When a 2.7 kg robot vacuum rears on a hard start or drops off a threshold, something must roll under its tail and keep the plastic floor pan from scraping; take half the robot's weight, 13 N, as the load. It turns on a fixed 3 mm steel pin 7 mm above the floor, between lugs 17 mm apart, in a pan opening 12.4 mm long centred on the pin, the pan's underside being 3 mm above the pin's axis, with the dust bin sliding 6.1 mm above the pin's axis. In normal driving it must clear the floor by at least 1 mm, it works in grit and hair without grease, and 100,000 are needed a year.

Acetal runs dry on steel and leaves no marks on floors, so a single solid moulding does for both tread and bearing.

The diameter follows from the room. With the axis 7 mm up, 11 mm across leaves 1.5 mm over the floor, 0.6 mm under the bin and, as the pan lies above the axis, √(6.2² + 3²) − 5.5 = 1.4 mm to each end of the opening.

The roller is 16 mm wide, with 0.5 mm at each lug for grit to pass. Its tread is crowned by 1 mm in radius, so the edges don't dig into carpet when the robot turns with its tail down.

The bore is 3.24 mm, loose enough to turn with some dust in it, and has 0.3 mm chamfers at both ends. Under 13 N the pressure on the pin is 13 / (3 × 15.4) = 0.3 MPa, so wear isn't a concern for a roller that touches only now and then.

The part in CadQuery (millimetres):

```python
"""Tail roller, drawn upright about z with its middle at the origin; on the robot z lies level, along the pin."""

import cadquery as cq

LEAD_IN = 0.3
PIVOT_PIN = (3, 30)
TAIL_D = 11
TAIL_WIDTH = 16

half, r, bore = TAIL_WIDTH / 2, TAIL_D / 2, PIVOT_PIN[0] / 2 + 0.12
roller = (
    cq.Workplane("XZ")
    .moveTo(r - 1, -half)
    .threePointArc((r, 0), (r - 1, half))
    .lineTo(bore + LEAD_IN, half)
    .lineTo(bore, half - LEAD_IN)
    .lineTo(bore, LEAD_IN - half)
    .lineTo(bore + LEAD_IN, -half)
    .close()
    .revolve(360, (0, 0, 0), (0, 1, 0))
)

result = roller
```
